A hollow box for the power leads is screwed to the level top of a motor housing, and its foot must keep out dust and water jets (IP65). With zero at the middle of the foot, that foot measures 46.5 x 68 mm with R3 corners; its cavity is a cross made of 41.5 x 42 mm and 27 x 63 mm, and M3 screws pass at (±19.5, ±30.5). Both faces are milled flat and close to 0.8 mm when tightened. We need 4,000 a year.

Both faces are milled flat, so a sheet of nitrile rubber cut on a steel-rule die is enough. At 1 mm thick it is squeezed by a fifth when the joint closes.

I repeat the foot's outline and its cross-shaped cavity exactly. That leaves a band 2.5 mm wide along the sides and ends, the same as the box's walls: a wider opening would lose sealing width, and a narrower one would hang unsupported in the way of the leads.

In the four corners the cross leaves broad pads, and the screws pass there in 3.4 mm holes. Rubber remains on every side of each hole, 4.3 mm or more towards the cavity and 1.8 mm at the least towards the outside, so the screws lie outside the seal's inner line.

CAD program (CadQuery, mm):

```python
"""Pedestal gasket."""

import cadquery as cq

METRIC = {2.5: (0.45, 2.9, 4.5, 2), 3: (0.5, 3.4, 5.5, 2.5), 4: (0.7, 4.5, 7, 3), 5: (0.8, 5.5, 8.5, 4), 8: (1.25, 9, 13, 6), 12: (1.75, 13.5, 18, 10)}
GASKET_T = 1
PEDESTAL_W = 46.5
PEDESTAL_L = 68
PEDESTAL_WAIST = 47
PEDESTAL_BAY = 32
PEDESTAL_WALL = 2.5
PEDESTAL_SCREWS = [(x, y) for x in (-19.5, 19.5) for y in (-30.5, 30.5)]


def pedestal_outline(inset, height):
    """A box with a bay at each end, between the screws."""
    return (
        cq.Workplane("XY")
        .rect(PEDESTAL_W - 2 * inset, PEDESTAL_WAIST - 2 * inset)
        .extrude(height)
        .union(
            cq.Workplane("XY")
            .rect(PEDESTAL_BAY - 2 * inset, PEDESTAL_L - 2 * inset)
            .extrude(height)
        )
        .edges("|Z")
        .fillet(2)
    )


gasket = (
    cq.Workplane("XY")
    .rect(PEDESTAL_W, PEDESTAL_L)
    .extrude(GASKET_T)
    .edges("|Z")
    .fillet(3)
    .faces(">Z")
    .workplane(origin=(0, 0, 0))
    .pushPoints(PEDESTAL_SCREWS)
    .hole(METRIC[3][1])
    .cut(pedestal_outline(PEDESTAL_WALL, GASKET_T))
)

result = gasket
```
